Earthing shafts run across our switchgear cubicles from side to side, and the cubicle's sides are only 2 mm sheet. Each shaft end needs a bearing on the sheet's inner face. Seven shafts a substation and 40 substations a year make 560 bearings.

The shaft is a plain 25 mm steel bar, 793 mm long, between sides that already stand 794 mm apart. It arrives with blades and crank fixed on it, and only its two ends are free. The sides must also limit its end play.

It turns by up to about 70°, by hand, and only when someone earths the circuit. A braid carries the earth current, so the bearing need not.

The drive rod acts close to one end. That bearing takes nearly all of its force: 1.7 kN in normal use, and about 5 kN if the operator forces a jam. The nearest moving part is a screw head 30 mm in from the side. The cubicle is dry and unheated.

The shaft is as long as the cubicle is wide, so it cannot be threaded into bearings that are already fixed. I make each bearing a loose plate. It is slipped over the shaft's end, goes in with it, and is then welded to the side.

The plate is laser-cut from 6 mm S235, 60 mm square with 8 mm corner radii. Its bore is 25.3 mm, cut in the same pass. The shaft stops 0.5 mm short of each side, so 5.5 mm of the bore carries it. In normal use the pressure is 1700 / (25 x 5.5) = 12 MPa, and in a jam about 36 MPa. For a slow quarter turn now and then, steel on steel is enough, and a bush would only add a part.

The bore goes right through, so the shaft's ends meet the cubicle's sides and these limit the end play.

With 60 mm there are 17 mm of steel round the bore, and the weld spreads the load over the thin sheet. The bore is kept free of paint, which would use up the 0.3 mm of play.

The part in CadQuery (millimetres):

```python
"""Shaft plate."""

import cadquery as cq

SHAFT_D = 25
SHAFT_PLATE = 60
SHAFT_PLATE_T = 6

plate = (
    cq.Workplane("XY")
    .rect(SHAFT_PLATE, SHAFT_PLATE)
    .extrude(SHAFT_PLATE_T)
    .edges("|Z")
    .fillet(8)
    .faces(">Z")
    .workplane(origin=(0, 0, SHAFT_PLATE_T))
    .hole(SHAFT_D + 0.3)
)

result = plate
```
